When a high-voltage fuse blows, a striker pin shoots out of its lower cap. The flap you are to design catches it and starts the trip. Datum: the flap's pivot, y forward negative, z up, x from the middle.

- Pivot: a 4 mm pin between two cheeks 46 apart.
- Striker: comes down at y = −73. The cap's underside is at z = 18.5. The flap should rest 5 below it, never less than 2.
- Output: a 4 mm pin at y = 29, z = 0 drives a link that lies beside the flap from x = 2.3 outward. The flap turns 12° down in front.
- It passes through a window in a live copper bar at y = −11 to −7. The window is 30 wide from z = −10 to 14 and narrows to 14 wide at z = −21.
- Behind the bar, keep between z = −13 and 16. Two upright posts, 18 in diameter, run through that space at x = ±16, y = 14.
- Force 20 N, energy about 1 J (both estimates).

It must not burn or conduct. 3,600 a year.

The flap is a two-armed lever: 20 N at 73 mm becomes 50 N at the link, 29 mm behind the pivot. It touches live metal and takes a sudden blow, so it is moulded in glass-filled, flame-retardant PBT. At 3,600 a year a mould pays.

The striking plate is 28 wide, 1 mm clear of the window on each side, and about 3.2 thick. It rises 3.5 toward the front. That brings it to 5 below the fuse cap, while it still passes 3 below the window's top edge. The tip narrows to about 16.

A plate this thin would bend under the blow. A central rib, 4 thick, therefore runs beneath it and is deepest 29 in front of the pivot, where it reaches 12 below pivot level. The rib is slim enough for the narrow foot of the window and continues behind as the arm to the link.

The pivot tube is 9 in diameter and 45.4 long, which leaves 0.3 at each cheek and keeps the long flap from rocking. It is cored with draft from both ends, then drilled to 4.2.

The part in CadQuery (millimetres):

```python
"""Striker flap. Rises to 5 under the fuse's cap, 2 at the least."""

import math
import cadquery as cq

DRAFT = 1

CHEEK_X = (23, 29)
FLAP_PIVOT, FLAP_PIN, FLAP_RISE = (-33, -35), (-4, -35), 3.5
LINK_T = 4
LINK_GAP = 0.3
LINK_BORE = 4.2
PIVOT_LENGTH = 2 * (CHEEK_X[0] - LINK_GAP)


def drafted(profile, thickness):
    """A moulded wall, parted on the sketch's plane."""
    return profile.extrude(thickness / 2, both=True, taper=DRAFT)


def outline(*points):
    """A polygon of (y, z), facing +x."""
    return cq.Workplane("YZ").polyline(points).close()


tail, half = FLAP_PIN[0] - FLAP_PIVOT[0], 14

# The plate and its lip overlap inside the leg
top_slope, under_slope = FLAP_RISE / 81, FLAP_RISE / 76
plate = drafted(
    outline((1, 10.2 + 2 * top_slope), (-78, 10.2 + FLAP_RISE), (-78, 7 + FLAP_RISE), (1, 7 - 3 * under_slope)),
    2 * half,
)
lip = drafted(outline((3, 10.2), (-1, 10.2 + 4 * top_slope), (-1, 7), (3, 7)), 2 * half)
leg = drafted(outline((2, 9), (-2, 9), (-2, 0), (2, 0)), 2 * half)

plan = (
    cq.Sketch()
    .polygon([(half, 5), (-half, 5), (-half, -52), (-8, -76.5), (0, -77), (8, -76.5), (half, -52), (half, 5)])
    .vertices(">>Y[1]")
    .fillet(3)
)
flap = plate.union(lip).union(leg).intersect(cq.Workplane("XY").placeSketch(plan).extrude(11 + FLAP_RISE))

# Rib under the plate
rib = (
    cq.Sketch()
    .polygon([(-74, 8 + FLAP_RISE), (-29, -12), (0, -6), (1, 8), (-74, 8 + FLAP_RISE)])
    .vertices("<Y")
    .fillet(3)
)
flap = flap.union(drafted(cq.Workplane("YZ").placeSketch(rib), LINK_T))

# Round eyes at the pivot and the pin, and the web between their tangents
c = (8 - 5) / tail
s = math.sqrt(1 - c**2)
web = (
    cq.Workplane("YZ")
    .moveTo(8 * c, 8 * s)
    .threePointArc((-8, 0), (8 * c, -8 * s))
    .lineTo(tail + 5 * c, -5 * s)
    .threePointArc((tail + 5, 0), (tail + 5 * c, 5 * s))
    .close()
)
flap = flap.union(drafted(web, LINK_T))

flap = flap.union(drafted(cq.Workplane("YZ").circle(9 / 2), PIVOT_LENGTH))

# Holes right through, along x
bores = cq.Workplane("YZ").pushPoints([(0, 0), (tail, 0)]).circle(LINK_BORE / 2).extrude(PIVOT_LENGTH, both=True)

result = flap.cut(bores)
```
